Under a milling machine's table, this part ties the saddle to the nuts of two feed screws, 300 a year. Measured from the knee's top (z), the saddle's middle (x) and the table screw's axis (y), it stands on the saddle at z 50 and holds the table's nut along x at z 88, flange seat at x -28, and the cross nut along y at z -27, flange seat at y -8; each nut has a 42 mm body 51 long that must bottom, and a 31.75 screw through it. It reaches down through chip plates with windows 66 wide, stops the saddle's travel against the knee at y -14 and 50, gets oil for both nuts at x -44, y 54, has 270 x 128 mm of room up to z 86 then 72 across y to z 122, and takes 2,450 N along x and 3,700 N along y.

Two nuts at right angles, 115 mm apart in height, must be held from one seat. A single grey-iron casting, GJL-300, holds them square to each other, and much of its surface stays as cast. The flange, about 140 x 102 and 15 thick, rests on the saddle with four M8 screws. The neck below it is 62 wide, which leaves 2 mm each side in the chip plates' windows, and 64 long, so that its ends stop the travel where asked. The cross nut pulls 77 below the seat: 3,700 x 77 = 285 N m, or only 7 N/mm2 in a neck of that section. Each barrel is 60 across and bored 42 to a depth of 51, then 35. That shoulder takes the end of the nut, and the smaller bore clears the screw. Drillings of 4 mm lead oil from the one inlet to both nuts.

CAD program (build123d, mm):

```python
"""Nut bracket."""

from typing import NamedTuple
from build123d import *

X, Y, Z = Vector(1, 0, 0), Vector(0, 1, 0), Vector(0, 0, 1)
KNEE_TOP = 872
SADDLE_BACK = 120
TABLE_Y = -338
FLOOR = Location()
SADDLE = Pos(0, TABLE_Y, KNEE_TOP)
DRAFT, STOCK = 1.5, 4  # of sand castings: degrees, and stock for machining
ADD, CUT, KEEP = Mode.ADD, Mode.SUBTRACT, Mode.INTERSECT


def facing(at, way, across=None):
    """A place whose z points along way, and whose x points across."""
    return Plane(origin=at, z_dir=way, x_dir=across).location


def way_of(place):
    return Plane(place).z_dir


def ring_of(count, r, z=0, start=0):
    return [Rot(0, 0, start + 360 * k / count) * Pos(r, 0, z) for k in range(count)]


FLIP = Rot(180, 0, 0)


def square_to(axis, w):
    return {"X": Plane.YZ.offset(w), "Y": Plane.XZ.offset(-w), "Z": Plane.XY.offset(w)}[axis]


def outline(points, plane=Plane.XY):
    """A closed sketch through corners (u, v) or (u, v, radius)."""
    with BuildSketch(plane) as sketch:
        Polygon(*[p[:2] for p in points], align=None)
        for u, v, radius in (p for p in points if len(p) > 2 and p[2]):
            fillet(sketch.vertices().sort_by_distance((u, v, 0))[0], radius)
    return sketch.sketch


def corners(u0, u1, v0, v1, r=0):
    return [(u0, v0, r), (u1, v0, r), (u1, v1, r), (u0, v1, r)]


def drafted(axis, points, start, end, parting=0, mode=ADD):
    """A prism along X or Z that has this outline, or sketch, at the parting, and draft away from it."""
    sketch = points if isinstance(points, Sketch) else outline(points)
    with BuildPart() as body:
        if start < parting:
            extrude(sketch, parting - start, taper=DRAFT)
            mirror(about=Plane.XY, mode=Mode.REPLACE)
        if end > parting:
            extrude(sketch, end - parting, taper=DRAFT)
    add(square_to(axis, parting).location * body.part, mode=mode)


def rods(places, d, start, end, mode=ADD):
    """A cylinder along the z of each place."""
    with Locations(*[p * Pos(0, 0, (start + end) / 2) for p in places]):
        Cylinder(d / 2, abs(end - start), mode=mode)


def turned(points, place=FLOOR, mode=ADD):
    """A profile of (radius, z) revolved about the z of a place."""
    plane = Plane(place * Plane.XZ.location)
    revolve(outline(points, plane), Axis(place.position, way_of(place)), mode=mode)


def stepped(start, *steps, hole=0):
    """A shaft or sleeve along z from start; each step is (diameter, z at which it ends)."""
    points, z = [(hole / 2, start)], start
    for d, end in steps:
        points, z = points + [(d / 2, z), (d / 2, end)], end
    turned(points + [(hole / 2, z)])


PITCH = {3: 0.5, 4: 0.7, 5: 0.8, 6: 1, 8: 1.25, 10: 1.5, 12: 1.75, 16: 2, 20: 2.5}
CLEAR = {3: 3.4, 4: 4.5, 5: 5.5, 6: 6.6, 8: 9, 10: 11, 12: 13.5, 16: 17.5}
FLATS = {3: 5.5, 4: 7, 5: 8, 6: 10, 8: 13, 10: 16, 12: 18, 16: 24}
CAP_HEAD = {**FLATS, 5: 8.5}
CAP = "ISO4762"
SUNK = "ISO10642"
HEX = "ISO4017"
GRUB = "ISO4026"
PAN = "large pan head screw DIN 921"


class Screws(NamedTuple):
    """Like screws. Each place is the middle of the face under a head, in the product's frame."""
    kind: str
    d: int
    length: float
    places: list

    def within(self, frame):
        return [frame.inverse() * p for p in self.places]


def clear(screws, frame, sink=0):
    """Clearance holes in the piece that lies at frame; sink is the room over the head's seat."""
    places, d = screws.within(frame), screws.d
    rods(places, CLEAR[d], -screws.length, 1, CUT)
    if screws.kind == SUNK:
        for p in places:
            turned([(0, -1.12 * d), (1.12 * d, 0), (1.12 * d, 1), (0, 1)], p, CUT)
    if sink:
        rods(places, {CAP: CAP_HEAD[d] + 1.5, PAN: 2.5 * d + 1, HEX: 2.5 * d}[screws.kind], 0, sink, CUT)


def tap(screws, frame):
    """Tapped holes in the piece that lies at frame, with the core hole beyond the thread; screws may be a list."""
    holes = []
    for like in screws if isinstance(screws, list) else [screws]:
        d, pitch = like.d, PITCH[like.d]
        with BuildPart() as hole:
            stepped(-like.length - 4 * pitch, (d - pitch, -like.length - 1.5 * pitch), (d, 1))
        holes += [place * hole.part for place in like.within(frame)]
    add(holes, mode=CUT)


OIL_WAY = 4


def oil_ways(drillings):
    """Each drilling is a place in its piece, and a depth."""
    add([place * Pos(0, 0, -depth) * Solid.make_cylinder(OIL_WAY / 2, depth + 1) for place, depth in drillings], mode=CUT)


X_SCREW_Z = 88
Y_SCREW_Z = -27
NUT_SHANK, CROSS_NUT_Y = (-14, 50), 20  # ends of the nut bracket's neck in the knee's slot, and its nut's middle
BARREL_D, BARREL_L, NUT_BODY, NUT_FLANGE, NUT_SEAT_Z = 60, 56, 42, 6, 50
X_NUT = SADDLE * facing((-BARREL_L / 2, 0, X_SCREW_Z), -X, Y)
Y_NUT = SADDLE * facing((0, CROSS_NUT_Y - BARREL_L / 2, Y_SCREW_Z), -Y, X)
NUT_DEPTH = BARREL_L - 5
NUT_NECK = corners(-31, 31, *NUT_SHANK, 5)
CROSSING_X = 44
CROSSING_Z = 40
NUT_GALLERY_Y = 54
PLUGGED = [facing((CROSSING_X, SADDLE_BACK, CROSSING_Z), Y), facing((-70, NUT_GALLERY_Y, NUT_SEAT_Z + 6), -X), facing((0, -40, NUT_SEAT_Z + 6), -Y)]
BRACKET_OIL_WAYS = [(Pos(-CROSSING_X, NUT_GALLERY_Y, NUT_SEAT_Z) * FLIP, 7), (PLUGGED[1], 73), (PLUGGED[2], NUT_GALLERY_Y + 41),
                    (Pos(0, 0, X_SCREW_Z + BARREL_D / 2), 62.5), (Pos(0, CROSS_NUT_Y, Y_SCREW_Z - BARREL_D / 2) * FLIP, 113.5)]
NUT_BRACKET_SCREWS = Screws(CAP, 8, 25, [SADDLE * Pos(s * 56, y, NUT_SEAT_Z + 12) for s in (-1, 1) for y in (-26, 34)])
FEED_NUT_SCREWS = Screws(CAP, 5, 16, [nut * p for nut in (X_NUT, Y_NUT) for p in ring_of(2, 25.5, NUT_FLANGE)])
OIL_PLUGS = Screws(GRUB, 6, 6, [SADDLE * p for p in PLUGGED])


def nut_bracket_casting():
    y0, y1, end, r = CROSS_NUT_Y - BARREL_L / 2, CROSS_NUT_Y + BARREL_L / 2, BARREL_L / 2, BARREL_D / 2
    with BuildPart() as casting:
        rods([facing((0, 0, Y_SCREW_Z), Y, Z)], BARREL_D, y0 - 3, y1)
        drafted("X", corners(y0 - 3, y1, Y_SCREW_Z - BARREL_D, Y_SCREW_Z + BARREL_D), -BARREL_D, BARREL_D, mode=KEEP)
        drafted("X", corners(-40, 62, NUT_SEAT_Z - STOCK, NUT_SEAT_Z + 15), -70, 70)
        drafted("X", corners(-24, 24, NUT_SEAT_Z, X_SCREW_Z), 1 - end, end)
        turned([(0, -end - 2), (r - 1, -end - 2), (r, 0), (r - 1, end), (0, end)], facing((0, 0, X_SCREW_Z), X, -Z))
        drafted("X", corners(NUT_SHANK[0] - 3, NUT_SHANK[1] + 3, 7, NUT_SEAT_Z), -33, 33)
        drafted("X", corners(y0 + 1, y1 - 1, Y_SCREW_Z, 10), -20, 20)
    return casting.part


seats = [SADDLE.inverse() * p for p in (X_NUT, Y_NUT)]
with BuildPart() as bracket:
    add(nut_bracket_casting())
    with BuildSketch() as waste:
        Rectangle(200, 200)
        add(outline(NUT_NECK), mode=CUT)
    extrude(waste.sketch, NUT_SEAT_Z, mode=CUT)
    rods(seats, BARREL_D + 4, 0, 45, CUT)
    rods(seats, NUT_BODY, -NUT_DEPTH, 0, CUT)
    rods(seats, 35, -BARREL_L, 0, CUT)
    oil_ways(BRACKET_OIL_WAYS)
    tap(FEED_NUT_SCREWS, SADDLE)
    tap(OIL_PLUGS, SADDLE)
    clear(NUT_BRACKET_SCREWS, SADDLE, sink=5)

result = bracket.part
```
